In a labelling robot, round labels 115 mm across lie in four stacks on sheet-metal trays. Each stack needs a base that guides its lowest labels, holds its upright guides and can be centred over the gripper below.

From the stack's centre:

- Six upright round pins, 12 mm across with M6 studs 12 mm long, are screwed in from above and guide the labels' edges.
- Four M6 threads in the tray at ±60 mm along the tray and ±68 mm across hold the base down, with 12 mm washers.
- It must shift ±2 mm along the tray. A screw pushes on its edge, 12 mm above the tray.
- Neighbouring stacks stand 168 mm away in both directions, and each can shift 2 mm towards this one.
- A full stack weighs 10 N. Labels are loaded by hand.
- Yearly need: 160.

Shift and neighbours limit the outline: 168 less 2 x 2 mm leaves 164 mm, so the plate is 160 mm square with 4 mm corner chamfers.

The bore is 116 mm, which gives a label 0.5 mm all round. The pins should touch the same circle, so their six M6 holes lie on 116 + 12 = 128 mm. They start 30° off the tray's direction.

At ±60 and ±68 mm there are slots 7 mm wide with 4 mm of travel along the tray. They give the ±2 mm, and the 12 mm washers still bear on both sides of them.

The plate is 20 mm thick. That holds the whole 12 mm stud and gives the adjusting screw, 12 mm up, a solid edge to push on. The holes are tapped right through, so they clean easily.

It is milled from 6061 plate and anodised, so that hands and labels do not pick up grey marks.

The model, in CadQuery:

```python
"""Stack plate."""

import cadquery as cq

PLATE = 20
STACK, STACK_BORE, STACK_HOLES, TRIM = (160, 160, PLATE), 116, (120, 136), 4
PIN_CIRCLE = 128
PINS = 6

plate = (
    cq.Workplane("XY")
    .box(*STACK, centered=(True, True, False))
    .edges("|Z")
    .chamfer(4)
    .faces(">Z")
    .workplane(origin=(0, 0, PLATE))
    .hole(STACK_BORE)
    .rarray(*STACK_HOLES, 2, 2)
    .slot2D(TRIM + 7, 7)
    .cutThruAll()
    .polarArray(PIN_CIRCLE / 2, 30, 360, PINS)
    .circle(6 / 2)
    .cutThruAll()
)

result = plate
```
